Floor plate of a drive box that moves a patient's forearm. Datum: the output axis; x along the box, y inward from its front face (mm).

- Gearbox on top: M6 screws at x ±38, y 21 and 52; 5 mm pins at x ±38, y 36.5.
- Motor bracket on top: M5 screws at x 73, y 18 and 50. It slides against 5 mm pins at x 65.5, y 25 and 43.
- Saddle below: M8 screws from beneath at (60, 10), (60, 64), (82, 35), (82, 64).
- Board bracket on top: M4 at (99, 71) and (139, 71). Power socket: screws into the plate from beneath, without a nut, M8 x 1 at (151, 10).
- A cuff plate slides along the underside from x 90 to 136.
- Hood's inside: x -49.5 to 167.5, y 3 to 91. M3 side screws at x -41 and 159, 5 above the underside.
- 74 N m about the output axis passes from gearbox to saddle.
- 200 a year.

Gearbox and saddle sit side by side along the plate, so the 74 N m bends it between them. The weakest section lies at x 38, through two countersunk holes and a pin hole. At 10 mm thick it keeps a section modulus of about 1,050 mm³, so the stress is 74,000 / 1,050 = 70 MPa, far below the yield of 6061-T6.

The thickness also gives the M8 threads 1.25 diameters in aluminium and room for the M3 threads in the edges. A 6 mm plate would leave the M8 only 0.75 diameters.

Gearbox and bracket screws are countersunk from below, so the underside stays flat. The pin holes are 0.02 mm under size, to grip the pins.

I mill it from plate, with all upright holes in one holding, because gearbox and motor must line up. The outline is 216.4 x 87.6 mm, which leaves 0.2 to 0.3 mm a side in the hood.

The model, in CadQuery:

```python
"""Chassis."""

import cadquery as cq

PRESS = 0.02
SEAT_SCREWS = [(-58, 30), (-58, 84), (-36, 55), (-36, 84)]
BOX_L = 220
BOX_H = 140
BOX_W = 94
BOX_Y = 20
ELBOW_X = -118
BOX_BACK, BOX_LOW = -51, -56
BOX_FRONT, BOX_TOP, BOX_MID = BOX_BACK + BOX_L, BOX_LOW + BOX_H, BOX_W / 2
SKIN = 1.5
CHASSIS_T = 10
PANEL_XS, PANEL_ZS = (BOX_BACK + 10, BOX_FRONT - 10), (BOX_LOW + CHASSIS_T / 2, BOX_TOP - 28)
INLET = (151, 10)
WORM_Y = 34
CASE_SCREWS = [(x, y) for x in (-38, 38) for y in (21, 52)]
CASE_DOWELS = [(x, 36.5) for x in (-38, 38)]
BRACKET_X = 68
BRACKET_T = 10
BRACKET_SCREWS = 32
FENCE_DOWELS = [(BRACKET_X - 2.5, WORM_Y + y) for y in (-9, 9)]  # the bracket slides up to them, and out of mesh again
MAIN_X = 119
CARRIER_Y = 59
CARRIER_SCREWS = [(MAIN_X + x, CARRIER_Y + 12) for x in (-20, 20)]
CLEAR = {2: 2.4, 3: 3.4, 4: 4.5, 5: 5.5, 6: 6.6, 8: 9}
PITCH = {2: 0.4, 3: 0.5, 4: 0.7, 5: 0.8, 6: 1, 8: 1.25, 10: 1.5, 12: 1.75}
SINK = 2.24


def tapped(origin, m, depth):
    """A blind thread along +Y with its tap drill three pitches deeper."""
    core, full = m - PITCH[m], depth + 3 * PITCH[m]
    return (
        cq.Workplane("XY", origin=origin)
        .polyline([(0, 0), (m / 2, 0), (m / 2, depth), (core / 2, depth), (core / 2, full), (0, full + 0.182 * core)])
        .close()
        .revolve(360, (0, 0, 0), (0, 1, 0))
    )


def seat_screws():
    return [(x - ELBOW_X, y - BOX_Y) for x, y in SEAT_SCREWS]


def bracket_screws():
    return [(BRACKET_X + BRACKET_T / 2, WORM_Y + side * BRACKET_SCREWS / 2) for side in (-1, 1)]


length, width = BOX_L - 2 * SKIN - 0.6, BOX_W - 4 * SKIN - 0.4
top = cq.Workplane("XY", origin=(0, 0, BOX_LOW + CHASSIS_T))
# seen from below, so y is reversed
bottom = cq.Workplane(cq.Plane(origin=(0, 0, BOX_LOW), xDir=(1, 0, 0), normal=(0, 0, -1)))

chassis = (
    cq.Workplane("XY", origin=(BOX_BACK + BOX_L / 2, BOX_MID, BOX_LOW))
    .box(length, width, CHASSIS_T, centered=(True, True, False))
    .edges("|Z")
    .fillet(3)
)

# clearance holes with the countersink of ISO 10642
for points, m in ((CASE_SCREWS, 6), (bracket_screws(), 5)):
    chassis = (
        chassis.copyWorkplane(bottom)
        .pushPoints([(x, -y) for x, y in points])
        .cskHole(CLEAR[m], SINK * m, 90)
    )

for points, d in ((seat_screws(), 8), (CASE_DOWELS + FENCE_DOWELS, 5 - PRESS), (CARRIER_SCREWS, 4), ([INLET], 8)):
    chassis = chassis.copyWorkplane(top).pushPoints(points).hole(d)

for x in PANEL_XS:
    thread = tapped((x, BOX_MID - width / 2, PANEL_ZS[0]), 3, 7)
    chassis = chassis.cut(thread).cut(thread.mirror("XZ", (0, BOX_MID, 0)))

result = chassis
```
